- Drives one rubber-like track of a pool robot, and on one side also the brush. 80,000 a year.
- Datum: wheel axis; z outward from the robot's middle plane.
- Stub axle: 20.3 tapering to 19.7 mm, shoulder at z 158, retaining disc at z 188.5.
- Drive pinion: 14 teeth, module 1.5, 20°, z 169 to 177, axis 45 mm away, 158 rpm. The wheel must turn at about 30 rpm in the same sense.
- Brush idler: 14 teeth, module 1.5, same z, axis 33 mm away. It must turn 2.1 times as fast, in the opposite sense. It drives the brush gear, also of 14 teeth and at the same z, which turns inside the wheel with its axis 39 mm away; the wheel must clear it.
- Track: band z 159.5 to 194.5, 3 thick; inner teeth 7 high, z 180.5 to 190.5, 11 mm pitch at mid-band.
- Fixed dish inboard: radius 59, rim ends at z 158.5; ribs inside it reach z 167.5 between radii 22 and 47.
- Removable cap outboard: collar 101.6 outside, with a 102.6 lip at z 188.
- Torque: 3 N m, peak 3.3, all of which may reach a jammed brush. Radial load 85 N.
- Sand and chlorinated water, no grease.

One acetal moulding combines track wheel, two gears and bearing, since acetal runs wet without grease.

An internal ring of 74 teeth fits the 45 mm centre distance, 1.5 x (74 - 14) / 2, and gives 158 x 14 / 74 = 30 rpm. Peak tooth load is 3.3 / 0.0555 = 59 N. A 30-tooth gear on the hub gives the brush ratio of 2.14. In a jam it carries 147 N, about 40 MPa at the tooth root over the 6.9 mm of face that always meets. Sharp corners at the roots can more than double that, and acetal yields at about 65 MPa. The hub gear's roots therefore have a radius of 0.4 mm, which holds the peak to about 40 x 1.5 = 60 MPa. It fits, as the idler's tips stay 0.45 mm off the root circle.

Thirty-six pitches of 11 mm put mid-band at 63 mm radius, so the drum's radius is 61.5 mm. The sprocket teeth stand outboard of a 2.5 mm web, between the track's teeth.

The bore tapers with the axle and keeps 0.3 mm of play. Bearing pressure is only 85 / (20 x 30) = 0.14 MPa.

Three short beads hold the cap's lip. Windows in the web let the core form their undersides, so the tool needs no collapsing core.

The model, in CadQuery:

```python
"""Front wheel."""

import math
import cadquery as cq

WHEEL_R = 61.5
SPROCKET_TEETH = 36
DRUM_IN = 160
WEB_IN = 177.5
WEB_OUT = 180
RING_OUT = 191
SPROCKET_BORE_R = 51.5
BEAD = 0.6
BEAD_W = 12
BEAD_WAYS = (30, 150, 270)
BEAD_Z = RING_OUT - 2
STUB_D = 20
STUB_IN = 158
STUB_OUT = 188.5
MODULE = 1.5
BACKLASH = 0.3
GEAR_W = 8
RING_TEETH = 74
HUB_TEETH = 30
HUB_ROOT_R = 0.4  # sharp roots could yield when the brush jams


def tan(degrees):
    return math.tan(math.radians(degrees))


def polar(r, degrees):
    return r * math.cos(math.radians(degrees)), r * math.sin(math.radians(degrees))


def post(d, z0, z1, draft):
    """An upright round boss or hole of diameter d at z0, narrowing by the draft toward z1."""
    length = abs(z1 - z0)
    return cq.Solid.makeCone(d / 2, d / 2 - length * tan(draft), length, cq.Vector(0, 0, z0), cq.Vector(0, 0, z1 - z0))


def turned(profile):
    """A profile of (radius, z) turned about the upright axis."""
    return cq.Workplane("XZ").polyline(profile).close().revolve(360, (0, 0, 0), (0, 1, 0))


def gear(teeth, z, width, tip=0.95, root=1.25, thin=BACKLASH / 2, root_r=0):
    """An involute gear from z down, 20 degrees, with a tooth on +x; tip and root in modules, root_r the radius in the roots' corners."""
    pitch = MODULE * teeth / 2
    base, top, foot = pitch * math.cos(math.radians(20)), pitch + tip * MODULE, pitch - root * MODULE
    start = max(foot, base)
    middle = (start + top) / 2

    def involute(r):
        return math.degrees(math.sqrt((r / base) ** 2 - 1) - math.acos(base / r))

    def half(r):
        return math.degrees((math.pi * MODULE / 2 - thin) / 2 / pitch) + involute(pitch) - involute(max(r, base))

    def at(k, r, side):
        return polar(r, 360 * k / teeth + side * half(r))

    line = cq.Workplane("XY", origin=(0, 0, z)).moveTo(*at(0, foot, -1))
    for k in range(teeth):
        if k:
            line = line.lineTo(*at(k, foot, -1))
        if foot < start:
            line = line.lineTo(*at(k, start, -1))
        line = (
            line.threePointArc(at(k, middle, -1), at(k, top, -1))
            .lineTo(*at(k, top, 1))
            .threePointArc(at(k, middle, 1), at(k, start, 1))
        )
        if foot < start:
            line = line.lineTo(*at(k, foot, 1))
    body = line.close().extrude(-width)
    if root_r:
        body = body.edges("|Z").filter(lambda e: math.hypot(e.Center().x, e.Center().y) < foot + 0.01).fillet(root_r)
    return body


def hub():
    """The bearing hub, which runs wet on the stub axle."""
    r = STUB_D / 2 + 0.15
    return turned([(r + 0.65, STUB_IN + 0.3), (12.8, STUB_IN + 0.3), (13.1, WEB_IN + 1), (12.9, STUB_OUT - 0.3), (r - 0.15, STUB_OUT - 0.3), (r + 0.15, STUB_IN + 0.8)])


def at_beads(r, z):
    return cq.Workplane("XY", origin=(0, 0, z)).polarArray(r, BEAD_WAYS[0], 360, len(BEAD_WAYS))


def snap_ring(r):
    """The ring outside the web, with the beads that hold the cap; they slope both ways, so that it can be pried off."""
    bead = turned([(r + 1, RING_OUT - 0.1), (r + 0.15, RING_OUT - 0.1), (r - BEAD, BEAD_Z + 0.3), (r - BEAD, BEAD_Z - 1), (r + 1, BEAD_Z - 1)])
    beads = bead.intersect(at_beads(r, BEAD_Z - 1).rect(10, BEAD_W).extrude(RING_OUT - BEAD_Z + 1))
    return turned([(r - 0.1, WEB_OUT - 1), (r + 2.6, WEB_OUT - 1), (r + 2.4, RING_OUT), (r + 0.2, RING_OUT)]).union(beads)


def bead_windows(r):
    """The windows in the web, through which the mould forms the undersides of the beads."""
    blade = turned([(r - 3.5, WEB_IN - 1), (r + 0.4, WEB_IN - 1), (r + 0.15, BEAD_Z - 0.85), (r - BEAD - 0.1, BEAD_Z), (r - 3, BEAD_Z)])
    return blade.intersect(at_beads(r, WEB_IN - 1).rect(12, BEAD_W + 1).extrude(RING_OUT - WEB_IN + 1, taper=1))


def spokes(count, reach):
    return (
        cq.Workplane("XY", origin=(0, 0, WEB_OUT - 1))
        .polarArray((12 + reach + 1) / 2, 0, 360, count)
        .rect(reach + 1 - 12, 1.6)
        .extrude(4)
    )


wheel = turned([(57.7, DRUM_IN), (WHEEL_R - 0.2, DRUM_IN), (WHEEL_R, WEB_OUT), (12, WEB_OUT), (12, WEB_IN), (50, WEB_IN), (50, WEB_IN - GEAR_W), (57.5, WEB_IN - GEAR_W)])
# the ring gear for the drive pinion, and the hub gear for the brush
wheel = wheel.cut(gear(RING_TEETH, WEB_IN, GEAR_W + 1, tip=1.2, root=0.75, thin=-BACKLASH / 2))
wheel = wheel.union(gear(HUB_TEETH, WEB_IN, GEAR_W, tip=0.9, root_r=HUB_ROOT_R))
wheel = wheel.cut(cq.Workplane(obj=post(36, WEB_IN, DRUM_IN, -1)))
wheel = wheel.union(hub()).union(snap_ring(SPROCKET_BORE_R))
wheel = wheel.union(spokes(6, SPROCKET_BORE_R))

# sprocket teeth that stand between those of the track, and grooves in the drum
tooth = (
    cq.Workplane("XY")
    .polyline([(-4.6, -2), (2, -2), (3.2, -1.2), (3.2, 1.2), (2, 2), (-4.6, 2)])
    .close()
    .extrude(GEAR_W)
    .val()
)
wheel = wheel.union(
    cq.Workplane("XY", origin=(0, 0, WEB_OUT))
    .polarArray(58, 180 / SPROCKET_TEETH, 360, SPROCKET_TEETH)
    .eachpoint(lambda loc: tooth.moved(loc), True)
)
groove = post(3.4, DRUM_IN, WEB_IN, 1)
wheel = wheel.cut(
    cq.Workplane("XY")
    .polarArray(WHEEL_R + 0.2, 0, 360, SPROCKET_TEETH)
    .eachpoint(lambda loc: groove.moved(loc), True)
)
wheel = wheel.cut(bead_windows(SPROCKET_BORE_R))
wheel = wheel.cut(
    cq.Workplane("XY", origin=(0, 0, WEB_IN))
    .polarArray(43, BEAD_WAYS[0] + 60, 360, len(BEAD_WAYS))
    .circle(5)
    .extrude(WEB_OUT - WEB_IN)
)

result = wheel
```
